The open rear of a robot's connector box is closed by a removable panel on a soft gasket. The box's two side flanges already carry the gasket left and right. Above and below, the seat is missing, and this part completes it, once at the top and once at the bottom: 120 a year.

- The flanges are 3 mm mild steel and 200 mm apart.
- The gasket's upper and lower strips are 10 mm wide, measured from the box's edge.
- The seat must be level with the flanges.
- Connectors behind the panel stay at least 30 mm from the box's upper and lower edges.
- The panel's screws go into the flanges, not here.
- Exposed to hose water.

All that is missing is a flat strip between the flanges. I make it 199 mm long from the same 3 mm sheet, so that its face comes level with theirs and the gasket is squeezed evenly round the corners.

A width of 14 mm carries the full 10 mm of the gasket, with 4 mm to spare for the strip's position in welding. It also keeps well clear of the connectors. A folded edge on the box would do the same, but it would have to meet the side flanges at the corners and be welded there anyway.

The strip is laser-cut from mild steel with square corners and no holes. It is welded in and powder-coated with the box. It is 1 mm shorter than the gap between the flanges, since a strip of the full 200 mm won't go in if the folded box comes out half a millimetre narrow. The welds fill the half millimetre at each end; they must run across the strip's full width, or water gets in under the gasket, and be ground flush on the gasket's side. A third weld joins the strip's long outer edge to the box's floor or roof; it too must be unbroken, or water gets in behind the gasket.

The model, in OpenSCAD:

```openscad
// Box lip.

$fn = 96;

BOX_HALF = 130;
BOX_SHEET = 3;
BOX_FLANGE = 30;
BOX_LIP = 14;
LIP_GAP = 0.5;   // at each end, for a box folded narrow; the welds fill it

// with the shell's flanges, two of them frame the panel's seat
translate([BOX_FLANGE - BOX_HALF + LIP_GAP, 0, 0])
    cube([2 * (BOX_HALF - BOX_FLANGE - LIP_GAP), BOX_LIP, BOX_SHEET]);
```
